A table that tilts 90° must not run its drive pinions off their toothed sectors. Four of these blocks, two on each side cheek, meet fixed lugs 2° past the range.

- Sits on the cheek's unmachined outer face, which is 145 mm from the fixed pedestal
- The lug stands 25 mm out from the pedestal, between 520 and 600 mm from the tilting axis; its contact faces are radial
- The toothed sector begins 630 mm from the axis
- The machined bands on the cheek leave a strip 180 mm high for the block
- Worst hit: 253 kN m, from the drives' peak torque and the overhanging load, shared by both sides: 226 kN on each block. It may bend slightly but must not give way
- 16 a year

The block has to reach across most of the 145 mm gap to meet the lug. It is 141 mm long, which leaves 4 mm to the pedestal and 21 mm of overlap with the lug. Radially it is 80 mm, the same as the lug, and so ends 30 mm short of the sector.

The load acts about 130 mm from the cheek. With 100 mm of depth in the direction of the hit, the root sees 226,000 × 130 / (80 × 100² / 6) = 220 MPa. That is about the yield point of S235 at this thickness, so the outer fibres may yield, while the full section still holds about 1.4 times the load. The brief allows that for a rare overrun.

A plain rectangle, flame-cut from 80 mm plate, needs no machining: it is welded on with its contact face on the radial line. The weld takes the same bending as the root, so it needs fillets with a throat of 12 mm (17 mm legs) all round. They see 226,000 × 130 / (12 × (80 × 100 + 100² / 3)) = 216 MPa, against about 255 MPa allowed for fillets on S235 that are pulled square to their length. Much smaller ones could tear before the block bends.

The part in CadQuery (millimetres):

```python
"""Tilt stop. Its foot is at z = 5, on the cheek's unmachined face; z = 0 is the level of the machined bands. x is radial, and the lug hits along y."""

import cadquery as cq

WELD_STOCK = 5  # on seats that are milled after welding and stress relief
CRADLE_X = 740
PEDESTAL_X = 920
PEDESTAL_T = 60
TILT_STOP_R = (520, 600)
TILT_STOP_W = 100

t = TILT_STOP_R[1] - TILT_STOP_R[0]
top = PEDESTAL_X - PEDESTAL_T / 2 - CRADLE_X - 4

plate = (
    cq.Workplane("XY")
    .workplane(offset=WELD_STOCK)
    .rect(t, TILT_STOP_W)
    .extrude(top - WELD_STOCK)
)

result = plate
```
